Seal needed between a robot's wrist casting and a flat screwed cover, against oil mist and scale (IP54). The joint is opened now and then for service.

From the centre of the opening:
- casting: opening 101 × 100 mm with 14 mm corners, in a milled face;
- cover: 120 × 128 mm with 8 mm corners, rigid;
- four M4 screws at (±50, ±57) pass through the joint;
- distance between the two faces when tightened: 1 mm.

There is no pressure difference. 300 are needed each year.

Oil mist rules out natural rubber, so the gasket is NBR. It is cut from sheet on a steel-rule die, which is cheap enough for 300 a year and cuts outline, window and holes in one stroke.

The sheet is 1.2 mm thick. Tightened to 1 mm it is squeezed by 0.2 / 1.2 = 17%, enough to fill the marks of milling without bulging far into the opening.

Its outer edge follows the cover and its inner edge follows the opening. That makes the sealing band as wide as the joint allows: 9.5 mm at the sides, 14 mm at top and bottom. The 4.5 mm screw holes leave about 4.7 mm of rubber toward the outer edge, and more toward the opening. The screws also hold the gasket in place while the cover is fitted, so it needs no glue.

CAD program (FreeCAD, mm):

```python
"""Wrist gasket."""

import FreeCAD as App
import Part
from FreeCAD import Vector

CLEAR = {3: 3.4, 4: 4.5, 5: 5.5, 6: 6.6, 8: 9, 10: 11, 12: 13.5, 16: 17.5}
GASKET = 1.2


def corners(u, v):
    return [(u, v), (-u, v), (-u, -v), (u, -v)]


WRIST_COVER_SIZE = (120, 128, 8)
WRIST_WINDOW = (101, 100, 14)
WRIST_COVER_SCREWS = corners(50, 57)


def oblong(w, h, r, thickness):
    box = Part.makeBox(w, h, thickness, Vector(-w / 2, -h / 2, 0))
    upright = [e for e in box.Edges if e.BoundBox.ZLength > thickness / 2]
    return box.makeFillet(r, upright)


def disc(d, thickness, u=0, v=0):
    return Part.makeCylinder(d / 2, thickness, Vector(u, v, 0))


gasket = oblong(*WRIST_COVER_SIZE, GASKET)
gasket = gasket.cut(oblong(*WRIST_WINDOW, GASKET))
for spot in WRIST_COVER_SCREWS:
    gasket = gasket.cut(disc(CLEAR[4], GASKET, *spot))

result = gasket
Part.show(result)
```
